We need a cover for the open end of a pool cleaner's track wheel. It hides the screws, and must come off with a simple hand tool.

The wheel's rim is a cup; heights are from its back face:
- Floor at 2.4 mm, free edge at 13.5 mm.
- Bore 97.0 mm. At the floor a groove of 98.1 mm diameter runs up to 4.5 mm, then slopes back to the bore by 5.1 mm.
- Three screw heads on a 27 mm radius, 7.6 mm wide, reach 5.7 mm.
- In the centre a separate axle cap, 15 mm in diameter, reaches 15.6 mm. It stays in view and must not be touched.

No load except knocks and the hand's pull. Pool water and sunlight. It is removed only a few times in its life. Yearly number: 100,000.

To come off, the cap needs an edge that a small hook can reach and catches that yield to a pull. The disc domes up, then falls to a 20 mm eye round the axle cap. That leaves 2.5 mm clear all round and gives the hook an edge to pull on.

It is moulded in ABS with walls of about 1.8 mm; the disc thins to 1.4 mm where it meets the skirt. The skirt is 96.5 mm in diameter, 0.25 mm clear of the bore. Four catches, 6 mm wide, are cut free by slits up to 12 mm height, so they bend alone and the skirt stays round. Each stands 0.45 mm beyond the bore and has a 45° back, so pulling cams it inwards. Over roughly 7.7 mm of free length the strain is 1.5 × 1.8 × 0.45/7.7², about 2 %. That is near the limit for ABS but acceptable for a cap removed a few times; the pull-off force is to be tested.

CAD program (build123d, mm):

```python
"""Large hub cap."""

from build123d import *

WALL = 3  # the rim's wall round the bore
THIN = 2.4  # height of the rim's floor, where the skirt ends
FINE = 0.7  # draft of the slits, in degrees
LARGE_R = 51.5
RIM_W = 13.5
SKIRT_GAP, BARB = 0.25, 0.45
CAP_CATCHES, CAP_CATCH_W, CAP_SLIT, CAP_SLIT_Z = 4, 6, 1.5, 12
CAP_CATCH_TURN = 180 / CAP_CATCHES  # the gate lies half way between two catches
CAP_CREST, CAP_EYE_R, CAP_EYE_Z = 17.2, 10, 9.5  # from the rim's back


def outline(*corners):
    """A flat face through corners (u, v); a third number rounds that corner."""
    with BuildSketch() as sketch:
        Polygon(*[c[:2] for c in corners], align=None)
        for u, v, radius in (c for c in corners if len(c) == 3):
            fillet(sketch.vertices().sort_by_distance((u, v, 0))[0], radius)
    return sketch.sketch


def turned(*corners):
    """A body of revolution about Z through corners (radius, z)."""
    with BuildPart() as body:
        revolve(Plane.XZ * outline(*corners), Axis.Z)
    return body.part


def pad(x, y, length, width, root, tip, corner=0, draft=FINE):
    """A block or rib that is length x width at z = root and shrinks towards z = tip."""
    with BuildPart() as block:
        with BuildSketch(Plane.XY.offset(root)), Locations((x, y)):
            RectangleRounded(length, width, corner) if corner else Rectangle(length, width)
        extrude(amount=tip - root, taper=draft)
    return block.part


def cap_slits(radius):
    """They free the hub cap's catches from its skirt."""
    with BuildPart() as slits:
        with PolarLocations(radius - WALL - 1, CAP_CATCHES, CAP_CATCH_TURN), GridLocations(0, CAP_CATCH_W + CAP_SLIT, 1, 2):
            add(pad(0, 0, 5, CAP_SLIT + 0.2, 0, CAP_SLIT_Z))
    return slits.part


radius = LARGE_R

skirt, t = radius - WALL - SKIRT_GAP, 1.8
barb, crest = skirt + SKIRT_GAP + BARB, THIN + 2.1
with BuildPart() as catches:
    add(turned((skirt - 1, THIN + 0.1), (skirt - 0.1, THIN + 0.1), (barb, THIN + 1.7), (barb, crest), (barb - 1, crest + 1), (skirt - 1, crest + 1)))
    with BuildSketch(), PolarLocations(skirt, CAP_CATCHES, CAP_CATCH_TURN):
        Rectangle(6, CAP_CATCH_W + CAP_SLIT)
    extrude(amount=RIM_W, mode=Mode.INTERSECT)
with BuildPart() as cap:
    add(turned((skirt - t, THIN), (skirt - 0.4, THIN), (skirt - 0.05, THIN + 0.6), (skirt, crest), (skirt - 0.1, RIM_W + 0.3, 2.5), (21, CAP_CREST, 16), (CAP_EYE_R, CAP_EYE_Z + 0.5, 1),
               (CAP_EYE_R - 0.1, CAP_EYE_Z - 4), (CAP_EYE_R + t - 0.2, CAP_EYE_Z - 4), (CAP_EYE_R + t - 0.1, CAP_EYE_Z - 0.5), (21.4, CAP_CREST - t - 0.1, 14), (skirt - t - 0.15, RIM_W - t + 0.9, 0.5)))
    add(catches.part)
    add(cap_slits(radius), mode=Mode.SUBTRACT)

result = cap.part
```
